The upper end of a vertical ball screw in a wafer robot's lift needs its bearing held under a fixed plate. Heights count downward from the plate's underside.

- Bearing: 26 mm outside, 8 mm wide, pressed on the screw, from 6 to 14 mm down. The journal ends 3 mm down.
- The screw's other end is axially fixed; this one must be free to grow.
- The plate cannot place the screw's axis accurately. The bearing must decide the position at assembly.
- The plate is 10 mm thick and accessible from above. It has a 116 mm opening, centred 75.4 mm from the screw's axis.
- A 110 mm tube slides through the middle of that opening.
- The ball nut rises to 22 mm below the plate.
- Light radial load, up to 1800 rpm, clean room.
- 150 a year.

The cup takes its position from the bearing, so it has no spigot toward the plate. It hangs on the outer ring in a plain 26 mm bore, finished to H7 so that the ring can slide, and three M3 screws through the plate then draw it up. A lip with a 23 mm hole stays 0.5 mm above the bearing, which leaves the ring free to move as the screw grows.

It is turned from 6061, 38 mm across and 16 mm high. That covers the bearing's full width and ends 6 mm above the nut at its highest. The passing tube is 20.4 mm from the screw's axis, so a radius of 19 mm clears it by 1.4 mm.

The threads lie on a 32 mm circle, with 1.5 mm of wall on either side. They take three of four square positions. A fourth, toward the tube, would have its centre only 1.4 mm from the edge of the plate's opening.

The model, in CadQuery:

```python
"""Bearing cup. The outer ring of the screw's upper bearing floats in it. It hangs on that ring, which pilots it, until its screws draw it up to the top plate. z = 0 is the cup's lower face and z counts upward, so the plate's underside is at z = 16; the screw's axis is at x = y = 0."""

import math
import cadquery as cq

PITCH = {3: 0.5, 4: 0.7, 5: 0.8, 6: 1.0, 12: 1.0}  # ISO metric; M12 is fine
FLOAT = 0.5  # between the free ring and the lip above it
LEAD = 0.5  # lead-in chamfer
HEIGHT = 490
TOP_T = 10
CEILING = HEIGHT - TOP_T
SCREW_Z = 65
SCREW_L = 401
NUT_TURN = 112
CUP_D, CUP_H, CUP_PCD = 38, 16, 32
END_BEARING = (10, 26, 8)


def polar(radius, angle):
    return radius * math.cos(math.radians(angle)), radius * math.sin(math.radians(angle))


CUP_HOLES = [polar(CUP_PCD / 2, NUT_TURN - a) for a in (0, 90, 180)]


def tapped(body, places, size, depth):
    """Blind tapped holes, down from the body's top face."""
    top = body.faces(">Z").workplane(origin=(0, 0, 0))
    drill = round(size - PITCH[size] + 0.01, 1)
    return (
        top.pushPoints(places)
        .hole(size, depth)
        .pushPoints(places)
        .hole(drill, depth + 3 * PITCH[size])
    )


_, od, width = END_BEARING
lip = SCREW_Z + SCREW_L + width + FLOAT - CEILING + CUP_H
cup = (
    cq.Workplane("XY")
    .circle(CUP_D / 2)
    .circle((od - 3) / 2)
    .extrude(CUP_H)
    .cut(cq.Workplane("XY").circle(od / 2).extrude(lip))
    .faces("<Z or >Z")
    .edges()
    .chamfer(LEAD)
)
cup = tapped(cup, CUP_HOLES, 3, 8)

result = cup
```
